- Dummy steam engine, one shape for four places on a 1:87 steam shovel: three on the house floor, one on the boom's back. It should read as a cylinder with its piston rod and crosshead.
- Datum: centre of the mounting hole, at the surface.
- Floor holes: round, 1.35 mm, through 0.9 mm. Boom hole: 1.35 mm square, 0.8 mm deep, in a face 6.1 mm wide.
- Room on the floor: 2.5 mm to each side of the datum, and 4.8 mm of height under a drum.
- Nothing moves and no steam is raised; a finger may touch it with 1 N.
- Builders glue and paint it.
- 20,000 a year, from a moulder of plastic kits.

Four places with nearly the same hole allow one shape, which saves cutting three more. A round peg of 1.2 mm, 0.8 mm long, fits the round holes and the square one, and doesn't stand out below the floor.

The engine is 9 mm long, 3 mm wide and 3.5 mm high, so it leaves 1 mm at each side and passes under the drum. A 2.6 mm cylinder with two 3 mm end flanges stands on a pedestal. A 1 mm piston rod joins it to a round crosshead, and a base 0.8 mm thick ties the two ends together, so the thin rod isn't left to carry a finger's push.

Everything is symmetrical about the upright plane through the cylinder's axis. The polystyrene piece is parted there, each mould half forms half of every round, and no slide is needed. The gate is on the peg, where the cut is hidden.

The model, in CadQuery:

```python
"""Engine."""

import cadquery as cq

WALL = 0.8
PANEL = 1.0
PEG = 1.2
ON_BASE = (True, True, False)


def rod(d, x0, x1):
    return cq.Workplane("YZ", origin=(x0, 0, axis)).circle(d / 2).extrude(x1 - x0)


axis = 2
p = (
    cq.Workplane("XY")
    .box(9, 2.2, WALL, centered=ON_BASE)
    .union(cq.Workplane("XY", origin=(2.7, 0, 0)).box(2.8, 2.2, axis, centered=ON_BASE))
    .union(cq.Workplane("XZ").moveTo(-3.2, 1.5).circle(2.2 / 2).extrude(1.1, both=True))
    .union(rod(2.6, 1, 4.4))
)
for x in (0.9, 4):
    p = p.union(rod(3, x, x + 0.5))
p = p.union(rod(PANEL, -3, 1))
p = p.union(cq.Workplane("XY", origin=(0, 0, -WALL)).circle(PEG / 2).extrude(WALL))

result = p
```
